Design the piece that passes a micro servo's torque from its last gear to the user's horn. Measure from the top face of the gear's hub, z up.

The horn has the standard 28-tooth, 3.9 mm spline and an M1.6 centre screw; the tip must stand at z 3.1 mm. Below z 0 the hub has a 3.0 mm bore. A hardened sensor shaft ends at z -2.9 mm and takes any push on the horn, up to 40 N. A 1 mm steel pin crosses the hub at z -2.1 mm and also serves as the servo's travel stop. A bush of 4.0 mm bore surrounds the first 0.3 mm above the hub.

Stall torque is 0.044 N m in either direction. Horns are fitted and removed by hobbyists. We build 200,000 a year.

At this volume I start from drawn spline rod in C360 brass, so no teeth are cut. The lathe turns the shank and finishes the tip. The 3.9 mm spline clears the bush.

The shank is 2.98 mm across, a slip fit in the hub for retaining compound, and 2.9 mm long, so its end stands on the sensor shaft and passes a push straight down. A 1.03 mm cross hole takes the steel pin, which locks the joint: at stall each side of the pin carries 0.044 / 0.003 = 15 N, or 19 MPa in shear.

The M1.6 thread is 3.0 mm deep and countersunk to 2.0 mm to start the screw. Its drill stops 3.7 mm from the tip, leaving about 1 mm of solid brass above the cross hole. A 0.28 mm chamfer leads the horn on.

The model, in CadQuery:

```python
"""Spline shaft. z = 0 is the shoulder that seats on the gear's hub."""

from math import cos, pi, sin
import cadquery as cq

LEAD_IN = 0.15
SLIP = 0.02
SPLINE_D, SPLINE_ROOT, SPLINE_TEETH, SPLINE_LAND, SPLINE_CHAMFER = 3.9, 3.5, 28, 0.1, 0.28
SPLINE_TIP_Z, SPLINE_LONG = 21.4, 3.1
THREAD_D = 1.6
THREAD_SINK = 2.0
THREAD_DEEP, TAP_DRILL, TAP_DRILL_DEEP = 3.0, 1.25, 3.7
HUB_TOP = SPLINE_TIP_Z - SPLINE_LONG
SOCKET_D, SHANK_LONG = 3.0, 2.9  # gear and spline come from two profiles, so they are two pieces
STOP_Z = 16.2
SHANK_HOLE = 1.03


def polar(r, angle):
    return r * cos(angle), r * sin(angle)


def spline_plan():
    step, land = 2 * pi / SPLINE_TEETH, SPLINE_LAND / SPLINE_D
    tooth = ((SPLINE_D, -land), (SPLINE_D, land), (SPLINE_ROOT, step / 2 - land / 2), (SPLINE_ROOT, step / 2 + land / 2))
    return [polar(d / 2, k * step + a) for k in range(SPLINE_TEETH) for d, a in tooth]


def turned(profile):
    """A solid of revolution about z from (diameter, z) corners."""
    points = [(0, profile[0][1]), *[(d / 2, z) for d, z in profile], (0, profile[-1][1])]
    return cq.Workplane("XZ").polyline(points).close().revolve(360, (0, 0, 0), (0, 1, 0))


def shank_profile():
    shank = SOCKET_D - SLIP
    return [(shank - 2 * LEAD_IN, -SHANK_LONG), (shank, LEAD_IN - SHANK_LONG), (shank, 0)]


shank_hole = (
    cq.Workplane("YZ", origin=(0, 0, STOP_Z - HUB_TOP))
    .circle(SHANK_HOLE / 2)
    .extrude(SOCKET_D, both=True)
)

result = (
    cq.Workplane("XY")
    .polyline(spline_plan())
    .close()
    .extrude(SPLINE_LONG)
    .intersect(turned([(SPLINE_D + 2 * SPLINE_LONG - 2 * SPLINE_CHAMFER, 0), (SPLINE_D - 2 * SPLINE_CHAMFER, SPLINE_LONG)]))
    .union(turned(shank_profile()))
    .faces(">Z")
    .workplane(origin=(0, 0, 0))
    .cskHole(THREAD_D, THREAD_SINK, 90, THREAD_DEEP)
    .faces(">Z")
    .workplane(origin=(0, 0, 0))
    .hole(TAP_DRILL, TAP_DRILL_DEEP)
    .cut(shank_hole)
)
```
